One rail of a robot's front arm swings on a fixed steel sleeve. The rail is plywood, which would wear, so it needs a bearing.

- Rail: 6 mm thick, with a 7.2 mm hole.
- Sleeve: 4.95 mm across, smooth and lightly oiled.
- Along the sleeve, a fixed washer stands 2.5 mm inside the rail's inner face. Another, 7 mm across, stands 2 mm outside its outer face.
- The plywood's thickness varies, so at least 1 mm of free movement must remain towards the outer washer.
- Motion: 60° to and fro, slowly, indoors.
- Load: up to 10 N across the sleeve, when the arm's end is jammed.
- Quantity: one a year.

Ten newtons is little for any metal bearing: on a 5 mm bore, 7 mm long, it makes 0.3 MPa. What counts is a smooth bore that stays square in soft plywood. Brass runs well on oiled steel and cuts easily. A single bush is turned from bar, with body and bore finished in one chucking so that they share an axis.

The bore is reamed to 5 mm, 0.05 mm over the sleeve. The body is 7 mm across, which leaves a 1 mm wall, and the 0.2 mm play in the rail's hole is filled with epoxy.

A flange, 10 mm across and 1 mm thick, sits on the rail's outer face. It sets the depth and gives the glue a flat face. It also meets the outer washer before the wood can, and leaves the 1 mm of free movement. The body is 6 mm long under the flange, so it ends flush with the rail. A 0.3 mm chamfer there leads it into the hole.

The part in FreeCAD (millimetres):

```python
"""Rail bush."""

import FreeCAD as App
import Part
from FreeCAD import Vector

THICK_PLY = 6
LEAD_IN = 0.3
BUSH_D, BUSH_FLANGE_D, BUSH_FLANGE_T = 7, 10, 1
PIVOT_D = 5

height = BUSH_FLANGE_T + THICK_PLY

flange = Part.makeCylinder(BUSH_FLANGE_D / 2, BUSH_FLANGE_T)
barrel = Part.makeCylinder(BUSH_D / 2, height)
bush = flange.fuse(barrel).removeSplitter()

top_edges = [e for e in bush.Edges
             if e.BoundBox.ZMin > height - 0.01]
bush = bush.makeChamfer(LEAD_IN, top_edges)

bore = Part.makeCylinder(PIVOT_D / 2, height + 2, Vector(0, 0, -1))
bush = bush.cut(bore)

result = bush
Part.show(result)
```
